Background: this is the floor of a wheeled shelf cage for laundries and kitchens. It is fixed on a welded stainless tube frame and carries the heaviest goods.

Sizes from the frame's centre:
- The frame's flat top is 600 × 900 mm outside and 520 × 820 mm inside.
- Two cross members, 15 mm wide and level with the frame, run across at 140 mm each way along the length.
- Round legs of 25 mm rise through the frame at 280 across and 430 along, one near each corner. Each is welded all round at the frame's top, and the welder needs about 5 mm there.
- The outer 15 mm of the long sides stays free for a wire panel.

It carries 1,200 N spread over it, and is slid on and wiped daily with alkaline detergent. The cage may weigh little, so mass counts. 600 a year.

With cross members at 140 mm each way, the deck spans only about 265 mm at a time, so thin sheet is enough. I take 304 at 1.2 mm. The pressure is 1,200 N / (540 × 840 mm) = 0.00265 N/mm². One bay then sees 0.00265 × 265² / 8 / 0.24 = 97 MPa, under half of yield. The sheet weighs a little over 4 kg.

The outline is 540 × 840 mm. That laps 10 mm onto the frame on every side, enough for stitch welds, and stays well clear of the strip reserved for the wire panel.

Each corner has a round notch of 18 mm radius centred on the leg. It leaves 5.5 mm round the tube for the leg's weld.

The sheet stays flat, since the frame does the stiffening. It is laser cut in one pass, with no folding and no tooling to pay for.

The model, in CadQuery:

```python
"""Deck."""

import cadquery as cq

BASE_W = 600
BASE_L = 900
RAIL_W = 40
LEG_X, LEG_Y = (BASE_W - RAIL_W) / 2, (BASE_L - RAIL_W) / 2
SHEET_T = 1.2
DECK_LAP, DECK_NOTCH_R = 10, 18
DECK_W, DECK_L = BASE_W - 2 * (RAIL_W - DECK_LAP), BASE_L - 2 * (RAIL_W - DECK_LAP)

notches = (
    cq.Workplane("XY")
    .rarray(2 * LEG_X, 2 * LEG_Y, 2, 2)
    .circle(DECK_NOTCH_R)  # room for the weld round each foot
    .extrude(SHEET_T)
)
deck = cq.Workplane("XY").rect(DECK_W, DECK_L).extrude(SHEET_T).cut(notches)

result = deck
```
